A geared servo motor turns a robot's forearm through a 4:1 spur pair. Design the pinion.

Distances from the end of the motor's hollow shaft:
- The motor shaft has a 14 mm hexagon socket, 21 mm deep. The motor must slide off with the gearbox closed.
- The driven wheel has module 1.25, 60 teeth, 20° and shift −0.3, at 46.875 mm centres, with teeth from 36 to 50 mm.
- Two more wheels, 76.75 mm over the tips, turn on the driven wheel's axis between 3 and 33 mm. The pinion must pass beside them.
- A closed needle bearing with 12 mm bore supports the far end, from 52 to 61 mm.

Peak torque at the pinion is 20 N m at up to 240 rpm, in semi-fluid grease. Twenty are needed a year.

The tight spot is the neck. Two wheels turn beside it, and 46.875 − 38.375 leaves a radius of 8.5 mm. A 16 mm neck clears them by 0.5 mm and sees 25 MPa in torsion at 20 N m.

The ratio gives 15 teeth, shifted by +0.3 to match the wheel, 22 mm over the tips and 14 mm wide. Overhung on 36 mm of neck they would push the shaft aside, so a 12 mm nose runs on into the needle bearing. It ends 0.2 mm short of the bearing's floor. The nose takes about 1.7 kN and bends with some 66 MPa at its root.

The drive end is a 20 mm long hexagon, 0.02 mm under the socket, so the motor slides off it.

16MnCr5 is turned, milled, hobbed and case-hardened. The nose is ground because needles run directly on it, and the hexagon for its sliding fit.

The model, in CadQuery:

```python
"""Roll pinion."""

import math
import cadquery as cq

SIDES = (-1, 1)


def polar(radius, angle):
    return radius * math.cos(math.radians(angle)), radius * math.sin(math.radians(angle))


NEEDLES = (12, 16, 10)
CUP_BASE = 1
CLAMP_GAP = 0.2
LEAD_IN = 0.5  # chamfer of seats and shaft ends
SNUG = 0.02  # comes off a hexagon that slides
WRIST_PINION = (1.25, 15, 0.3, 20)
BACKLASH = 0.04
WRIST_HEX = 14
TANG = 20  # length of a pinion's hexagon, which slides in its motor's shaft
CASE_FLOOR = -205
CASE_FACE = -130
MOTOR_PLATE_THICKNESS = 12
WRIST_WHEEL_Z = {"roll": -192, "bend": -175, "flange": -159.5}
WRIST_WHEEL_FACE = 14


def tip_diameter(gear):
    module, count, shift, _ = gear
    return module * (count + 2 + 2 * shift)


def tooth_spaces(gear, z0, z1):
    """What the hob takes from a blank: involute flanks, with a tooth on the x axis."""
    module, count, shift, degrees = gear
    pressure, arcs = math.radians(degrees), 3
    base, tip = module * count / 2 * math.cos(pressure), tip_diameter(gear) / 2 + 0.05
    root = tip_diameter(gear) / 2 - 2.25 * module

    def half_tooth(r):
        roll = math.acos(min(1, base / r))
        return math.degrees((math.pi / 2 + 2 * shift * math.tan(pressure) - BACKLASH) / count + math.tan(pressure) - pressure - math.tan(roll) + roll)

    last = math.sqrt(tip ** 2 - base ** 2)
    radii = [math.hypot(base, last * k / (2 * arcs)) for k in range(2 * arcs + 1)]
    spaces = (
        cq.Workplane("XY", origin=(0, 0, z0))
        .circle(tip + 1)
        .moveTo(*polar(root, half_tooth(base) - 360 / count))
    )
    for a in (360 * k / count for k in range(count)):
        rising, falling = ([polar(r, a + s * half_tooth(r)) for r in radii] for s in SIDES)
        falling.reverse()
        spaces = spaces.lineTo(*polar(root, a - half_tooth(base)))
        for flank in (rising, falling):
            spaces = spaces.lineTo(*flank[0])
            for k in range(arcs):
                spaces = spaces.threePointArc(flank[2 * k + 1], flank[2 * k + 2])
        spaces = spaces.lineTo(*polar(root, a + half_tooth(base)))
    return spaces.close().extrude(z1 - z0)


def hexagon_waste(flats, z0, z1):
    return (
        cq.Workplane("XY", origin=(0, 0, z0))
        .circle(flats)
        .polygon(6, 2 * flats / math.sqrt(3))
        .extrude(z1 - z0)
    )


def pinion_neck(axis):
    return CASE_FACE - MOTOR_PLATE_THICKNESS - WRIST_WHEEL_Z[axis] - WRIST_WHEEL_FACE


def wrist_pinion(axis):
    """A pinion whose hexagon tang slides into a motor's shaft; z = 0 at the end of that shaft.
    Beyond its teeth, its ground nose runs in a needle bearing."""
    neck = pinion_neck(axis)
    shoulder = neck + WRIST_WHEEL_FACE
    end = CASE_FACE - MOTOR_PLATE_THICKNESS - CASE_FLOOR - 1 - CUP_BASE - CLAMP_GAP
    shank, tip, nose = 16 / 2, tip_diameter(WRIST_PINION) / 2, NEEDLES[0] / 2
    blank = (
        cq.Workplane("XZ")
        .polyline([
            (0, -TANG),
            (shank - LEAD_IN, -TANG),
            (shank, -TANG + LEAD_IN),
            (shank, neck),
            (tip - LEAD_IN, neck),
            (tip, neck + LEAD_IN),
            (tip, shoulder - LEAD_IN),
            (tip - LEAD_IN, shoulder),
            (nose, shoulder),
            (nose, end - LEAD_IN),
            (nose - LEAD_IN, end),
            (0, end),
        ])
        .close()
        .revolve(360, (0, 0, 0), (0, 1, 0))
    )
    return (
        blank
        .cut(hexagon_waste(WRIST_HEX - SNUG, -TANG, 0))
        .cut(tooth_spaces(WRIST_PINION, neck, shoulder))
    )


result = wrist_pinion("roll")
```
